- Job: the upright tail of a toy shark car, on the centre plane at the rear of its body shell. It should read as a shark's tail from across a room.
- Datum: the front end of the shell's slot for lengths, the hull's seam for heights.
- Shell (ABS, 1.7 mm thick): a slot 2.5 wide and 8.1 long in its top. The top falls from 36.6 high at the slot's front to 34.7 at its rear. The shell ends 14 mm behind the datum, in a nearly upright face that the fin must fit closely.
- Load: children will lift the 0.78 kg car by it, about 7.7 N.
- Environment: indoors and dry pavement, with knocks. Toy rules: no sharp edges or points.
- 100,000 a year.

The fin has to look right, stay on and not hurt anyone. I mould it in PVC, which can be cemented to ABS. It is one upright blade with no undercut, so a two-part mould that opens sideways is enough.

The outline has two swept lobes. It reaches 53 mm behind the datum and stands from 6 to 58 mm high. The section is a lens, 4 mm thick at most near the root and thinner toward both tips. Its front and rear edges stay 1.1 mm thick, so nothing is sharp.

The blade is cut to the shell's own surface, so it sits close on the top and against the end face. A tab 2.4 mm thick and 8 mm long goes through the slot and stands at least about 1.4 mm out below the wall. The cemented faces in the slot measure about 20.8 × 1.7 = 35 mm², so a straight 7.7 N pull puts 0.22 MPa on the joint. A lift by the fin's rear tip also levers the tab out, and that is to be tested.

The model, in build123d:

```python
"""Tail fin. x = 0 is the centre plane, y runs to the car's tail and z up from the hull's seam; the front end of the shell's slot is at y = 76.95."""

import math
from bisect import bisect
from functools import cache
from itertools import accumulate
from build123d import *

DRAFT = 1
SHELL_ROWS = [(-89.5, 7, 30.5, 2.4, 8), (-87, 14.5, 34, 2.6, 8), (-82.5, 21, 37, 2.8, 8), (-76, 26.5, 39, 3, 8), (-66, 31, 40.5, 3.2, 7.5), (-52, 34.8, 42, 3.5, 7), (-39, 37, 44.5, 4, 6.5), (-28, 38, 51.2, 4.4, 5.5),
              (-17, 38.6, 58.6, 4.5, 4.5), (-6, 38.9, 62.3, 3.8, 3.6), (8, 39, 64, 3.2, 3), (24, 38.6, 63.6, 2.9, 2.9), (37, 37.5, 60, 2.7, 3), (49, 35.4, 51, 2.6, 3.6), (61, 32.2, 40.5, 2.7, 5.5), (75, 26.5, 37, 2.8, 7),
              (84, 20, 35, 2.8, 8), (89, 13, 33, 2.6, 8), (91, 7, 31.5, 2.4, 8)]
SHELL_WALL, SHELL_FOOT, SHELL_LEAN = 1.7, -2, 1.5
TAIL_ROWS = [(6, 113, 119.5, 1.8), (12, 102, 121, 3), (22, 88, 123, 3.8), (33, 73, 126, 4), (38, 82, 127, 4), (44, 99, 128.5, 3.7), (52, 111, 130, 3.1), (56.5, 119, 130, 2.4), (58, 124, 128.5, 1.6)]
TAB_T = 2.4
TAIL_TAB = (77, 85)


def sin(angle):
    return math.sin(math.radians(angle))


def cos(angle):
    return math.cos(math.radians(angle))


def tan(angle):
    return math.tan(math.radians(angle))


def flat(points):
    return Face(Wire.make_polygon(points))


def faceted(polygons):
    """A solid bounded by flat polygons."""
    return Solid(Shell([flat(p) for p in polygons])).fix()


def prism(outline, root, tip, draft=DRAFT):
    """A polygon drawn from z = root to z = tip, its sides drafted toward the tip."""
    corners = [Vector(*p) for p in outline]
    turn = math.copysign(1, sum(a.cross(b).Z for a, b in zip(corners, corners[1:] + corners[:1])))
    inward = [Vector(0, 0, turn).cross(b - a).normalized() for a, b in zip(corners, corners[1:] + corners[:1])]
    lean = abs(tip - root) * tan(draft)
    low = [p + Vector(0, 0, root) for p in corners]
    high = [p + (inward[k - 1] + inward[k]) * (lean / (1 + inward[k - 1].dot(inward[k]))) + Vector(0, 0, tip) for k, p in enumerate(corners)]
    return faceted([low, high, *([low[k - 1], low[k], high[k], high[k - 1]] for k in range(len(low)))])


def block(x0, x1, y0, y1, root, tip, draft=DRAFT):
    return prism([(x0, y0), (x1, y0), (x1, y1), (x0, y1)], root, tip, draft)


def along(rows, y):
    """The values of a table of rows (y, ...) at y, on a curve that never overshoots them."""
    y = min(max(y, rows[0][0]), rows[-1][0])
    k = min(bisect([r[0] for r in rows], y), len(rows) - 1) - 1
    rates = [[(v - u) / (b[0] - a[0]) for u, v in zip(a, b)] for a, b in zip(rows[max(k - 1, 0):], rows[max(k - 1, 0) + 1:k + 3])]
    rates = rates[:1] * (k == 0) + rates + rates[-1:]
    start, end = ([2 * p * q / (p + q) if p * q > 0 else 0 for p, q in zip(a, b)] for a, b in zip(rates[:2], rates[1:3]))
    h = rows[k + 1][0] - rows[k][0]
    t = (y - rows[k][0]) / h
    return [(1 + 2 * t) * (1 - t) ** 2 * a + t * (1 - t) ** 2 * h * p + t * t * (3 - 2 * t) * b + t * t * (t - 1) * h * q for a, b, p, q in zip(rows[k], rows[k + 1], start, end)]


def stations(rows, inset, count):
    """Rows at even steps along the skin; their first two sizes, width and height, lie inset inside the given ones."""
    first, last = rows[0][0], rows[-1][0]
    fine = [along(rows, first + (last - first) * k / 400) for k in range(401)]
    run = [0, *accumulate(math.hypot(b[0] - a[0], max(abs(b[1] - a[1]), abs(b[2] - a[2]))) for a, b in zip(fine, fine[1:]))]
    out = []
    for k in range(count):
        s = run[-1] * k / (count - 1)
        i = min(bisect(run, s), 400) - 1
        y = first + inset + (last - first - 2 * inset) * (i + (s - run[i]) / (run[i + 1] - run[i])) / 400
        near = [(along(rows, y + inset * sin(a)), inset * cos(a)) for a in range(-90, 91, 5)]
        out.append([y, *((min if inset > 0 else max)(row[j] - off for row, off in near) for j in (1, 2)), *along(rows, y)[3:]])
    return out


def shell_point(row, z):
    """The point of a shell section at height z, on the +x side."""
    y, half, top, crown, flank = row
    rise = min((z - SHELL_FOOT) / (top - SHELL_FOOT), 1)
    x = (half - (z - 20) * tan(SHELL_LEAN)) * (1 - rise**flank) ** (1 / crown)
    return Vector(x, y * (1 - (z - 20) * tan(SHELL_LEAN) / SHELL_ROWS[-1][0]), z)


def shell_section(row, foot):
    fine = [shell_point(row, SHELL_FOOT + (row[2] - SHELL_FOOT) * (1 - (1 - k / 300) ** 3)) for k in range(301)]
    run = [0, *accumulate((b - a).length for a, b in zip(fine, fine[1:]))]
    side = [fine[0] - Vector(0, 0, foot)]
    for k in range(1, 10):
        s = run[-1] * k / 10
        i = bisect(run, s) - 1
        side.append(fine[i] + (fine[i + 1] - fine[i]) * ((s - run[i]) / (run[i + 1] - run[i])))
    side[0] = side[0] + Vector(foot * tan(SHELL_LEAN), row[0] * foot * tan(SHELL_LEAN) / SHELL_ROWS[-1][0], 0)
    points = [*side, Vector(0, fine[-1].Y, fine[-1].Z), *(Vector(-p.X, p.Y, p.Z) for p in reversed(side))]
    return Wire([Edge.make_spline(points, parameters=list(range(len(points)))), Edge.make_line(points[-1], points[0])])


@cache
def shell_body(inset=0.0):
    """The shell's outside before its rim is cut, or the room inset inside it."""
    return Solid.make_loft([shell_section(row, inset * 0.2) for row in stations(SHELL_ROWS, inset, 40)])


def roof(x, y):
    """The height of the shell's outside over x, y."""
    _, half, top, crown, flank = along(SHELL_ROWS, y)
    return SHELL_FOOT + (top - SHELL_FOOT) * (1 - (abs(x) / (half - (top - 20) * tan(SHELL_LEAN))) ** crown) ** (1 / flank)


def blade(plane, front, back, thick):
    """A fin's lens section along the plane's x."""
    mid, edge = front + (back - front) * 0.42, 0.55
    sides = [Edge.make_spline([(front, s * edge), (mid, s * thick / 2), (back, s * edge)], parameters=[0, 0.42, 1]) for s in (1, -1)]
    return plane * Wire([sides[0], Edge.make_line((back, edge), (back, -edge)), sides[1], Edge.make_line((front, -edge), (front, edge))])


def upright_fin(rows):
    return Solid.make_loft([blade(Plane((0, 0, z), x_dir=(0, 1, 0)), *rest) for z, *rest in stations(rows, 0, 14)])


def top_tab(span, play=0.0):
    """The tab of an upright fin, or with play its slot in the shell's top."""
    low, _, high = sorted(roof(0, y) for y in (*span, sum(span) / 2))
    return block(-TAB_T / 2 - play, TAB_T / 2 + play, span[0] - play, span[1] + play, low - SHELL_WALL - 1.6 - 20 * play, high + 0.2 + 20 * play, 0)


rows = TAIL_ROWS
tab = TAIL_TAB

with BuildPart() as fin:
    add(upright_fin(rows))
    add(shell_body(), mode=Mode.SUBTRACT, clean=False)
    add(top_tab(tab), clean=False)

result = fin.part
```
